Please design the piece that holds a drive wheel's fixed axle in its carriage. The axle is 15 mm thick and lies in a saddle that is open below. A flat on its underside, 6 mm below the centre line and 9 mm wide, must stop it from turning against 5 Nm of motor torque.

The carriage is 30 mm long along the axle. Below the saddle it has a seat 42 mm wide, whose ceiling lies 5 mm below the centre line, with two M5 threads 14 mm to each side of the axle. The screws will be tightened to 2 kN each. Piece and screw heads together may hang 16 mm below the flat.

The wheel is changed from underneath, on floors that are mopped. We need 600 a year.

The axle can turn only by prising the clamp away from its flat. The lever is half the flat, 4.5 mm, so 5 Nm needs 5000 / 4.5 = 1.1 kN of clamping. The screws give 4 kN.

A plain plate does this. It is 30 mm long, to bear along the whole carriage, and 40 mm wide, which leaves 1 mm each side in the seat. The seat's ceiling lies 1 mm above the flat, so the plate touches only the axle and all the screw force reaches it.

As a beam over the 28 mm between the screws, it carries 4000 x 28 / 4 = 28,000 Nmm. On a section of 30 x 8 mm that gives 88 MPa, well within 6061-T6. With cap heads of 5 mm it hangs 13 mm below the flat.

It is sawn from flat bar and drilled with two 5.5 mm holes. Aluminium does not rust from mop water.

The part in FreeCAD (millimetres):

```python
"""Axle clamp. The axle runs along x; z = 0 is the face that bears on its flat, and z points down in the robot."""

import FreeCAD as App
import Part
from FreeCAD import Vector

CLEAR = {3: 3.4, 4: 4.5, 5: 5.5, 6: 6.6}  # clearance holes
CLAMP = (30, 40, 8)
CLAMP_Y = 14


def drilled(points, d, z, depth):
    """Upright holes from z up."""
    return [Part.makeCylinder(d / 2, depth, Vector(x, y, z)) for x, y in points]


def make_axle_clamp():
    length, width, height = CLAMP
    clamp = Part.makeBox(length, width, height, Vector(-length / 2, -width / 2, 0))
    return clamp.cut(drilled([(0, CLAMP_Y), (0, -CLAMP_Y)], CLEAR[5], -1, height + 2))


result = make_axle_clamp()
Part.show(result)
```
